Lime and fertiliser cake when rain gets into the hopper, so its push-on lid needs a seal. The same seal has to hold the lid on by friction, yet let one hand push it home and peel it off.

Heights are from a downward-facing step in the lid. Below the step, the lid's round plug is 255.6 mm across, narrowing to 254.4 mm at 11 mm down. The step is about 4 mm wide. With the lid shut, the hopper's neck surrounds the plug: its bore is 266 mm, straight from about 0.5 to 7.5 mm below the step. Above that it flares to 276 mm at the rim, 13 mm above the step.

Hopper and lid are thin plastic, round to within a millimetre or so. Expect sun, dust and 40 °C. 150 a year.

Thin plastic shells are never quite round, so the seal has to be soft and take up a millimetre or more. I use a ring of closed-cell foam, which keeps water out of itself as well as out of the hopper.

Inside, the ring is 255.2 mm and sits snugly on the plug, where it is stuck. Outside, it is 270.2 mm. The gap in the neck is about 5.4 mm and the foam is 7.5 mm, so it is squeezed by 28 %. That leaves some pressure where the neck is a millimetre too wide.

At the rim the ring still has 3 mm of clearance all round, so the lid finds its place before the foam touches. The ring is 8 mm high and lies against the step, which pushes it down into the neck instead of letting it roll up. A plain ring can be laser-cut from 8 mm sheet with no mould.

CAD program (build123d, mm):

```python
"""Lid seal. z = 0 is its lower face, 8 mm below the lid's step."""

from build123d import *

ON_BASE = (Align.CENTER, Align.CENTER, Align.MIN)
LID_SEAL = (255.2, 270.2, 8)


def rod(d, low, high, at=((0, 0),), plane=Plane.XY, mode=Mode.ADD):
    """Round bosses on the piece being built, along the plane's normal."""
    with Locations(*[plane.location * Pos(x, y, low) for x, y in at]):
        Cylinder(d / 2, high - low, align=ON_BASE, mode=mode)


def bore(d, low, high, at=((0, 0),), plane=Plane.XY):
    rod(d, low, high, at, plane, Mode.SUBTRACT)


def tube(d, wall, length):
    with BuildPart() as piece:
        rod(d, 0, length)
        bore(d - 2 * wall, 0, length)
    return piece.part


def make_ring(inside, outside, width):
    return tube(outside, (outside - inside) / 2, width)


result = make_ring(*LID_SEAL)
```
